We need something to set the height of the wear strips on a hedge cutter's bar, and so the up-and-down play of the knife. It lies between the rail and a wear strip. Forged fingers sit on the strip, and their height varies from batch to batch, so the fitter must be able to change the setting at assembly.

Take the bolt line as datum. Four M10 bolts at 76.2 mm pitch pass through everything. The rail's front edge is 15 mm ahead of the line. The strip reaches from 15 mm behind to 16.7 mm ahead and is 255 mm long. The nominal gap to fill is 0.76 mm. The knife's sections are 3.04 mm thick and run in a 3.4 mm slot in the fingers. The strip is adjusted forward as it wears, and this piece must stay put.

Each bolt clamps with up to 30 kN. Expect rain and plant sap. There are five per cutter, so 1,000 a year.

A plain sheet shim does this, provided that the fitter can add or swap sheets to suit the forgings. It is laser cut from 0.76 mm galvanised DX51D, which needs no further finish against the wet.

That one thickness alone can't give the setting asked for: a step of 0.76 mm is twice the knife's whole play of 0.36 mm. So the same outline is also cut from 0.1, 0.2 and 0.5 mm stainless shim steel, as rust would soon eat through plain sheet so thin. With no more than one of each, and with or without the 0.76 mm sheet, the fitter can make up any pack from 0.5 to 1.06 mm in steps of 0.1 mm or less. The thickest sheet goes on top, where the strip slides when it is adjusted.

One shim runs the full 255 mm under the strip. Separate washers would leave the strip unsupported between bolts. In width it goes from the strip's rear edge to the rail's front edge, 30 mm, so nothing hangs over the rail.

Four bolts at 30 kN on about 7,300 mm² press it with 16 MPa on average, but the load gathers round the bolts. The worst place is on the middle strip, where one bolt has no finger under its head and bears straight on the 4.5 mm strip. There the load spreads over only about 190 mm² of the shim, which makes some 160 MPa. Soft sheet with a tensile strength of at least 270 MPa stands that, held flat between two plates. The stainless sheets are stronger.

The four holes are round, 11 mm, and not slotted: the strip can then move forward while the shim stays on its bolts. Corners have a 3 mm radius.

The part in OpenSCAD (millimetres):

```openscad
// Bar shim.

$fn = 96;

CLEAR_10 = 11;  // clearance hole for M10
PITCH = 76.2;
RAIL_FRONT = 15;
WEAR_BACK = -15;
WEAR_LENGTH = 255;
BAR_SHIM = 0.76;
WEAR_HOLES = [for (i = [0:3]) [0, (i - 1.5) * PITCH]];
CORNER_R = 3;

// The same outline in any thickness of sheet.
module bar_shim(t) {
    linear_extrude(height = t)
        difference() {
            translate([(WEAR_BACK + RAIL_FRONT) / 2, 0])
                offset(r = CORNER_R)
                    square([RAIL_FRONT - WEAR_BACK - 2 * CORNER_R,
                            WEAR_LENGTH - 2 * CORNER_R], center = true);
            for (p = WEAR_HOLES)
                translate(p)
                    circle(d = CLEAR_10);
        }
}

bar_shim(BAR_SHIM);
```
